- Clads one outer face of a corner post at the bottom of a wheeled instrument base, and shows the house colour.
- Post: 80 x 80 mm, 256 mm long. The face has two 8 mm slots along its full length, 20 mm either side of its middle. Their lips are 3.5 mm thick, with a chamber 20 mm wide behind.
- Below the post sits a foot plate. Its upper 9 mm is set back 6 mm from the post's face and should be hidden. Under that, a rim stands 2 mm proud of the face.
- Above the post, a plate also stands 2 mm proud.
- Fitted from above before the top plate goes on; no tools or visible fixings.
- Load: knocks from shoes and door frames, indoors.
- 100 a year.

The slots already run the length of the post, so the cover holds itself in them. It is sawn from an extruded 6063-T6 section: a face 74 mm wide and 2 mm thick, flush with the rims above and below, with two hooked feet behind.

Each foot is 1.6 mm thick and stands 0.4 mm from its slot's outer edge. The hook turns outward behind the 3.5 mm lip with 0.2 mm to spare. Powder coat takes most of that, so the cover slides but hardly rattles.

The length is 264.2 mm. It runs 9 mm below the post to hide the foot plate, and the feet, 5.3 mm deep, pass in front of the part that is set back 6 mm. Between rim and top plate there are 265 mm, which leaves 0.8 mm of play. Once the top plate is on, the cover cannot come out. The outer edges are rounded to 1.5 mm for hands and shins.

The model, in CadQuery:

```python
"""Wheeled post cover. Blue cladding; its two hooked feet slide down the post's slots. Its lower end, below the post's at z = 0, also hides the foot plate."""

import cadquery as cq

PARTINGS = (352, 652, 988)  # tops of the wheeled, the spacer and the electronics module
PLATE_T = 6
FOOT_PLATE_T = 12
FOOT_RIM = 3
BASE_BOTTOM = 78
POST_SPANS = ((BASE_BOTTOM + FOOT_PLATE_T, PARTINGS[0] - PLATE_T), *((a + PLATE_T, b - PLATE_T) for a, b in zip(PARTINGS, PARTINGS[1:])))
COVER_W = 74
COVER_T = 2
COVER_PLAY = 0.8

module = 0

bottom, top = POST_SPANS[module]
skirt = 0 if module else FOOT_PLATE_T - FOOT_RIM
foot = [(23.6, 0), (23.6, 3.7), (26.3, 3.7), (26.3, 5.3), (22, 5.3), (22, 0)]
half = [(COVER_W / 2, -COVER_T), (COVER_W / 2, 0), *foot]
cover = (
    cq.Workplane("XY", origin=(0, 0, -skirt))
    .polyline(half + [(-x, y) for x, y in half[::-1]])
    .close()
    .extrude(skirt + top - bottom - COVER_PLAY)
    .edges("|Z")
    .edges("<Y")
    .fillet(1.5)
)

result = cover
```
